A finger tilts this head, which aims the lens of a toy quadcopter's camera between level and 36° down. With the tilt axis as x, the lens looking along −y and zero at the middle, the glued-in lens module has a 6 x 6 mm body from y −0.4 to 2.0, a 4.5 mm barrel to y −4.1 and a 2.2 mm nose to y −5, with a flexible tail leaving at the back. The case gives an opening 11.2 mm wide, with a pocket on each side (14 mm over both) for a rubber ring of 2 mm bore and 1 mm cord; its roof is 5.3 mm above the axis, a rib with its front face at y 2.6 has to stop the head at level, and a floor edge 4.2 mm behind the axis and 1.3 mm below it at the lower end. Yearly need: 100,000.

Turning under a fixed roof calls for a round body, so the head is a barrel of 5 mm radius and 11 mm width, which leaves 0.1 mm a side in the opening. It is moulded in ABS, which takes glue well.

The back is cut flat at y 2.6. That face meets the rib at level and the floor edge at the lower end, so one surface serves both stops. It also leaves the head open for the lens module and its tail.

The module slides in from behind to a 6.15 mm square pocket with its floor at y −0.4, which sets its depth. A 4.8 mm bore clears the barrel, and a 2.4 mm hole lets the nose see out. A raised bezel, 6.4 mm across, surrounds the hole.

Trunnions 2 mm across carry the rings. They measure 13.6 mm over both ends, so they float 0.2 mm at each end and the rings alone set the friction.

CAD program (FreeCAD, mm):

```python
"""Camera head. A barrel that is tilted by hand. It looks along -y, and is open at the back."""

import math
import FreeCAD as App
import Part
from FreeCAD import Vector

DRAFT = 1  # degrees; lets the bezel leave the mould, and the cores leave the round holes
HEAD_R = 5
HEAD_W = 11
HEAD_BACK = 2.6
TRUNNION_D = 2
CHEEK = 1.3
LENS_MODULE = 6


def peg(d, root, tip):
    """A round boss or core pin along y, d across at its tip and drafted toward its root."""
    grow = abs(tip - root) * math.tan(math.radians(DRAFT))
    return Part.makeCone(d / 2 + grow, d / 2, abs(tip - root), Vector(0, root, 0), Vector(0, tip - root, 0))


head = Part.makeCylinder(HEAD_R, HEAD_W, Vector(-HEAD_W / 2, 0, 0), Vector(1, 0, 0))
head = head.makeFillet(1.5, [e for e in head.Edges if isinstance(e.Curve, Part.Circle)])
head = head.cut(Part.makeBox(2 * HEAD_W, HEAD_R, 3 * HEAD_R, Vector(-HEAD_W, HEAD_BACK, -1.5 * HEAD_R)))

trunnion_w = HEAD_W + 2 * CHEEK
trunnion = Part.makeCylinder(TRUNNION_D / 2, trunnion_w, Vector(-trunnion_w / 2, 0, 0), Vector(1, 0, 0))
bezel = peg(6.4, -2, -(HEAD_R + 0.3))
head = head.fuse([trunnion, bezel]).removeSplitter()

pocket_w = LENS_MODULE + 0.15
head = head.cut(Part.makeBox(pocket_w, HEAD_BACK + 0.4, pocket_w, Vector(-pocket_w / 2, -0.4, -pocket_w / 2)))
head = head.cut(peg(4.8, 0, -(HEAD_R - 0.8)))
head = head.cut(peg(2.4, -(HEAD_R + 1), 0))

result = head.removeSplitter()
Part.show(result)
```
